One litre spilt on a flat stainless deck, wiped with 70% ethanol, must stay within a raised border, and this part forms its sides and rear, while a separate straight bar closes the front. With x across and y back from the cabinet's front left corner, the front bar's rear face lies at y = 27 from x = 130 to 1,530. The border must run between two door posts, whose facing sides are at x = 95 and 1,565, pass behind their feet, which end at y = 134, and then widen to the side covers' flanges at x = 28 and 2,022 and to the rear feet at y = 1,158.5. The closing door brings two steel strips down to 8 mm above the deck, over the border's front corners; 40 cabinets a year take one each.

The border has to be low enough for the door and follow a stepped outline without leaks. One bent bar does this with no joint along the sides or rear.

It is 6 mm square 316 bar, which passes 2 mm under the door's strips. The enclosed area is about 2.2 m², so a litre spreads to roughly 0.5 mm, and the rest of the height allows for a deck that is slightly out of level.

The bar steps out behind the door posts to take in as much deck as possible. It stays 2 mm from the posts, 3 from their feet and 4 from the side flanges. All eight corners have a 10 mm centreline radius. Their outer fibre stretches 3 / 10 = 30%, which annealed 316 can take.

About 4.8 m of bar with eight bends won't end exactly on size. Its ends therefore run 20 mm behind the front bar and lap it, where a butt joint could gape. Both bars are bedded on the deck in sealing adhesive, which also fills the laps; without it a spill would creep out underneath.

CAD program (FreeCAD, mm):

```python
"""Kerb."""

import FreeCAD as App
import Part
from FreeCAD import Vector

W = 2050
CORNER = 95
OPENING = (CORNER, 1565)
X_MID = sum(OPENING) / 2
KERB, KERB_R, KERB_IN, KERB_YS = 6, 10, 35, (30, 140, 1154)  # keeps spills on the deck, clear of the covers and the posts' feet
KERB_PATH = [(OPENING[0] + 5, KERB_YS[0]), (OPENING[1] - 5, KERB_YS[0]), (OPENING[1] - 5, KERB_YS[1]), (W - KERB_IN, KERB_YS[1]),
             (W - KERB_IN, KERB_YS[2]), (KERB_IN, KERB_YS[2]), (KERB_IN, KERB_YS[1]), (OPENING[0] + 5, KERB_YS[1])]
FRONT_KERB_L, KERB_LAP = 1400, 20  # the front bar laps both ends of the bent one, which takes up their lengths


def about(middle, span):
    return [middle - span / 2, middle + span / 2]


def rounded_face(path, radius):
    """Face inside a closed path of square corners, each rounded to the radius."""
    points = [Vector(x, y, 0) for x, y in path]
    arcs = []
    for i, p in enumerate(points):
        before = (points[i - 1] - p).normalize()
        after = (points[(i + 1) % len(points)] - p).normalize()
        centre = p + (before + after) * radius
        middle = centre - (before + after).normalize() * radius
        arcs.append((p + before * radius, middle, p + after * radius))
    edges = []
    for i, arc in enumerate(arcs):
        edges.append(Part.Arc(*arc).toShape())
        edges.append(Part.LineSegment(arc[2], arcs[(i + 1) % len(arcs)][0]).toShape())
    return Part.Face(Part.Wire(edges))


KERB_ENDS = about(X_MID, FRONT_KERB_L - 2 * KERB_LAP)

middle = rounded_face(KERB_PATH, KERB_R)
outer = middle.makeOffset2D(KERB / 2).extrude(Vector(0, 0, KERB))
inner = middle.makeOffset2D(-KERB / 2).extrude(Vector(0, 0, KERB))
gap = Part.makeBox(KERB_ENDS[1] - KERB_ENDS[0], KERB, KERB,
                   Vector(KERB_ENDS[0], KERB_YS[0] - KERB / 2, 0))
kerb = outer.cut(inner).cut(gap)

result = kerb
Part.show(result)
```
